Small shaft, large torque: it carries 40 N m at peak, reversing, from a spur wheel to a bevel gear in a robot's wrist. Zero is the inner face of the bearing between them.

- Bearing: 17 mm bore, from 0 to 17.5.
- Spur wheel: on the outer side, from 17.5 to 29, with a 14 mm hexagon hole. A washer for an M6 screw lies on its outer face. It goes on after the bearing.
- Bevel gear: on the inner side, its back against the bearing, 16 mm bore, reaching to -18.8. A 5 mm pin hole crosses its hub at -7. Another gear's shaft turns just beyond, so nothing may stand out of the bore.

Wheel, bearing and gear must be clamped together without end play. The room is greased. We need 1,000 a year.

Everything slides on from the ends, so the shaft steps down outward from a 17 mm bearing seat. I turn it from tempered 42CrMo4, mill the hexagon and grind the seats. At 40 N m the 16 mm end sees about 50 MPa in torsion before the pin hole raises it, which this steel takes without hardening.

The gear's seat is 16.03 mm, a press fit that carries the torque. The 5 mm cross pin secures it, and would see 40 / 0.016 = 2.5 kN at each end if the press slipped. The shaft stops at -18, inside the gear.

The hexagon is 14.04 mm across flats, to press into the wheel without play. A square end would jam or shave at the mouth of the 14 mm hole, so the outer end has a turned chamfer, 30° to the axis, down to 13.6 mm diameter at the face. It takes 2.3 mm off the length of the corners, and leaves them 8.9 mm in the wheel. Over its corners the hexagon measures 16.2 mm, so the bearing can go on from either end. It ends 0.3 mm short of the wheel's outer face. The M6 screw in its end therefore pulls on the wheel, and clamps wheel, bearing and gear into one stack.

The model, in CadQuery:

```python
"""Mitre shaft. z points outward along its axis; the bearing's inner face, the brief's zero, lies at z = 34."""

from math import cos, radians, tan
import cadquery as cq

TIGHT = 0.04  # a press seat's shaft is so much larger
RELIEF = 0.3  # on the one of two faces that must not bear
PITCH = {3: 0.5, 4: 0.7, 5: 0.8, 6: 1, 8: 1.25, 10: 1.5, 12: 1.75, 16: 1.5, 20: 2.5}  # M16 has the fine pitch


def on_shaft(d):
    """A bearing's seat on a shaft, k5 to n5."""
    return round(d + (0.01 if d < 30 else 0.02 if d < 60 else 0.03), 2)


SPUR_Y = (53, 63)
HEXAGON, HEXAGON_Y = 14, (51.5, SPUR_Y[1])  # on which the spur wheel is pressed
HEXAGON_LEAD = 13.6  # across the hexagon's outer face, inside its chamfer, to enter the wheel's hole
MITRE_BACK = 34
MITRE_PIN = 27
MITRE_BORE = 16
MITRE_SEAT = MITRE_BORE + 0.03  # the press carries the torque; the pin secures it


def revolved(points):
    """A round piece from the (diameter, z) corners of its half section."""
    return cq.Workplane("XZ").polyline([(d / 2, z) for d, z in points]).close().revolve(360, (0, 0), (0, 1))


def tapped(face, d, end):
    """A blind thread, drilled three pitches deeper."""
    drill, floor = d - PITCH[d], end - 3 * PITCH[d]
    return revolved([(0, face), (d, face), (d, end), (drill, end), (drill, floor), (0, floor - drill / 2 * tan(radians(20)))])


def cross_hole(d, z):
    """A pin hole along y."""
    return cq.Workplane("XZ", origin=(0, 0, z)).circle(d / 2).extrude(20, both=True)


shoulder, end = HEXAGON_Y[0] - RELIEF, HEXAGON_Y[1] - RELIEF

seat = cq.Workplane("XY", origin=(0, 0, 16)).circle(MITRE_SEAT / 2).extrude(MITRE_BACK - 16).faces("<Z").chamfer(0.3)
journal = (
    cq.Workplane("XY", origin=(0, 0, MITRE_BACK))
    .circle(on_shaft(17) / 2)
    .extrude(shoulder - MITRE_BACK)
    .faces(">Z")
    .chamfer(0.3)
)

slope = tan(radians(30))  # the chamfer that leads the hexagon into the wheel
lead = revolved([(HEXAGON_LEAD - 2 * slope, end + 1), (HEXAGON_LEAD + 8 * slope, end - 4), (HEXAGON_LEAD + 8 * slope, end + 1)])
hexagon = (
    cq.Workplane("XY", origin=(0, 0, shoulder))
    .polygon(6, (HEXAGON + TIGHT) / cos(radians(30)))
    .extrude(end - shoulder)
    .cut(lead)
)

shaft = (
    seat.union(journal)
    .union(hexagon)
    .cut(tapped(end, 6, HEXAGON_Y[1] - 12.5))
    .cut(cross_hole(5, MITRE_PIN))
)

result = shaft
```
